Water leaves a pool robot's pump through a barred oval, 51 × 29 mm, in the sloping nose of the hull. This part covers the oval: the flow of 4.5 m³/h must push it open by up to 60°, and it must fall shut when the pump stops, so that dirt does not wash back. With y tailward from the front axle and z up from the floor, in mm, the oval is centred at y −24.5 and the skin rises from z 163 at y −58 to z 187 at y −7. Four 4.2 mm holes, through about 5.5 mm of hull, lie at x ±16 and ±42, y −53; a knob begins at y 4. The owner must be able to lift the part with a finger to clear leaves. Chlorinated water, sun; 30,000 a year.

A flap that the flow alone must open wants no hinge pin to clog, so I let the material bend. Soft TPE, injection moulded, gives flap, hinge and fastening in one shot.

The sheet is about 3.5 mm thick and follows the skin. Two grooves across it, at y −49 and −45, leave about 1.5 mm. Bending goes with the cube of the thickness, so the grooves are more than ten times softer than the rest, and the flap folds there.

Four pegs ahead of the grooves are pulled through the hull's holes. Their 5.2 mm heads are 1 mm larger than the holes and hold without screws. The tip beyond each head is 2.4 mm long and enters the 5.5 mm deep hole by less than 2 mm, so by itself it leaves nothing inside to take hold of. Each tip therefore runs out into a stem 15 mm long, which tapers from 2.6 to 2.3 mm to leave the mould. At least 9 mm of it comes out inside the hull, where it is pulled and then cut off. The skin also slopes by 39° at the pegs. If they started 1 mm over it, the tailward edge of each peg's flat top would stop 0.6 mm short of the sheet, and a seventh of the root would not be joined. They start 2 mm over the skin, which puts that edge 0.4 mm inside the sheet. The hinge is on the nose side, so the flap opens toward the tail.

Over the outlet the sheet rises into an oval, hollowed beneath. Near the free edge a tab 3.5 mm thick stands about 20 mm high for a finger. The soft pegs strip out of the mould without slides.

The model, in build123d:

```python
"""Nose flap. Soft non-return flap over the pump's outlet; two grooves, 1.5 mm thick at the root, are its hinge."""

import functools
import math
from build123d import *

DRAFT = 1
NOSE_Y = -63
FLAP_PLAN, FLAP_ARCH = [(54, -58, 4), (56, -45, 20), (43, -7, 9)], (0, -55.5, 500)
FLAP_HINGE_Y, FLAP_PEGS = -47, [(x, -53) for x in (-42, -16, 16, 42)]


def both(half):
    """A whole outline from its +x half."""
    return [*half, *((-p[0], *p[1:]) for p in reversed(half))]


def oblong(length, width, r=0.0, x=0.0, y=0.0):
    return [(x + a * length / 2, y + b * width / 2, r) for a, b in ((1, -1), (1, 1), (-1, 1), (-1, -1))]


def shrunk(points, inset, least=0.3):
    """A counter-clockwise outline (x, y, corner radius) with its sides moved in by one size, or by one for each side; no round corner gets tighter than least."""
    out, count = [], len(points)
    inset = inset if isinstance(inset, list) else [inset] * count
    for k, p in enumerate(points):
        here = Vector(*p[:2])
        a, b = (here - Vector(*points[k - 1][:2])).normalized(), (Vector(*points[(k + 1) % count][:2]) - here).normalized()
        turn = a.cross(b).Z
        spot = here + (b * inset[k - 1] - a * inset[k]) / turn
        r = p[2] if len(p) > 2 else 0
        out.append((spot.X, spot.Y, r and max(r - math.copysign(1, turn) * (inset[k - 1] + inset[k]) / 2, least)))
    return out


def outline(points, z=0.0):
    """A closed wire at height z through corners (x, y, radius)."""
    corners, edges = [], []
    for k, p in enumerate(points):
        here = Vector(p[0], p[1], z)
        a, b = ((Vector(q[0], q[1], z) - here).normalized() for q in (points[k - 1], points[(k + 1) % len(points)]))
        r, half = p[2] if len(p) > 2 else 0, math.acos(a.dot(b)) / 2
        corners.append((here + a * (r / math.tan(half)), here + (a + b).normalized() * (r / math.sin(half) - r), here + b * (r / math.tan(half)), r))
    for (a, mid, b, r), after in zip(corners, corners[1:] + corners[:1]):
        if r:
            edges.append(Edge.make_three_point_arc(a, mid, b))
        edges.append(Edge.make_line(b, after[0]))
    return Wire(edges)


def stack(*rings):
    """A solid with straight sides through outlines, each given as (corners, z)."""
    return Solid.make_loft([outline(*ring) for ring in rings], ruled=True)


def taper(points, z0, z1, draft=DRAFT, inset=0.0):
    """A prism from the outline at z0 that narrows toward z1."""
    if not draft:
        return Solid.extrude(Face(outline(shrunk(points, inset), z0)), (0, 0, z1 - z0))
    return stack((shrunk(points, inset), z0), (shrunk(points, inset + abs(z1 - z0) * math.tan(math.radians(draft))), z1))


def rib(a, b, z0, z1, t, draft=0.5):
    """A rib from a to b in plan, t thick at z0."""
    way = Vector(*b) - Vector(*a)
    place = Location(((a[0] + b[0]) / 2, (a[1] + b[1]) / 2, 0), (0, 0, math.degrees(math.atan2(way.Y, way.X))))
    return taper(oblong(way.length, t), z0, z1, draft).moved(place)


def turned(points):
    """A solid of revolution about z from corners (r, z, corner radius)."""
    return Solid.revolve(Face(outline(points)).moved(Plane.XZ.location), 360, Axis.Z)


def height(x, y):
    """The top of the shell: a falling nose and tail, a crown across, a hollow beside the lamps, a hump over each front wheel and a ridge along each flank."""
    bell = lambda v: math.exp(-v * v)
    spine = 191 - 33 * math.exp(-(y - NOSE_Y) / 28) - 8.5 * (max(y - 110, 0) / 162) ** 2
    hump, ridge = 17 * bell((abs(x) - 180) / 44) * bell((y + 8) / 62), 11 * bell((abs(x) - 172 - 0.1 * y) / 32) * bell((y - 135) / 105)
    return spine - 10.5 * (x / 170) ** 2 - 3 * bell((abs(x) - 92) / 40) * bell((y + 15) / 45) + hump + ridge


@functools.cache
def deck(rise=0.0):
    """All that lies under the top of the shell, when this is raised square to itself."""
    def spot(x, y):
        normal = Vector(height(x - 0.5, y) - height(x + 0.5, y), height(x, y - 0.5) - height(x, y + 0.5), 1).normalized()
        return Vector(x, y, height(x, y)) + normal * rise
    grid = [[spot(15 * i, -80 + 425 * (j / 30) ** 1.5) for j in range(31)] for i in range(-15, 16)]
    return Solid.extrude(Face.make_surface_from_array_of_points(grid, tol=0.02, min_deg=3), (0, 0, -170))


def seat(x, y):
    """A level about 3 mm under the hull's top; the hull's underside round each peg hole lies 2.5 mm below it."""
    return round(height(x, y)) - 3


def stadium(length, width, x, y, along="x"):
    return oblong(*((length, width) if along == "x" else (width, length)), width / 2 - 0.2, x, y)


FLAP_OVAL = stadium(72, 27, 0, -23)


def peg(grip, d):
    """A soft peg that hangs from z = 0. It is pulled through its hole by a stem 15 mm long, which is then cut off."""
    return turned([(0, 0), (0, -grip - 18), (d / 2 - 0.85, -grip - 18), (d / 2 - 0.7, -grip - 3), (d / 2 + 0.6, -grip - 0.6), (d / 2 + 0.6, -grip), (d / 2 - 0.05, -grip), (d / 2 - 0.05, 0)])


oval, tab = FLAP_OVAL, [(-21, 186), (21, 186), (17, 209.5, 9), (-17, 209.5, 9)]
with BuildPart() as flap:
    add(taper([*both(FLAP_PLAN), FLAP_ARCH], 150, 200, 0) & deck(3.6))
    add(taper(oval, 170, 200, 12, -3) & deck(5.8))
    add(taper(tab, 8, 11.5, 0).moved(Plane.XZ.location))
    add([deck(0.05), taper(oval, 165, 200, 12, -1) & deck(2.4)], mode=Mode.SUBTRACT)
    add([rib((-65, y), (65, y), 160, 195, 1.4, -1).cut(deck(1.5)) for y in (FLAP_HINGE_Y - 2, FLAP_HINGE_Y + 2)], mode=Mode.SUBTRACT)
    # The pegs start 2 mm over the sloping skin, so that the whole of each flat top lies in the sheet
    add([peg(height(x, y) + 2 - seat(x, y) + 2.5, 4).moved(Location((x, y, height(x, y) + 2))) for x, y in FLAP_PEGS])

result = flap.part
```
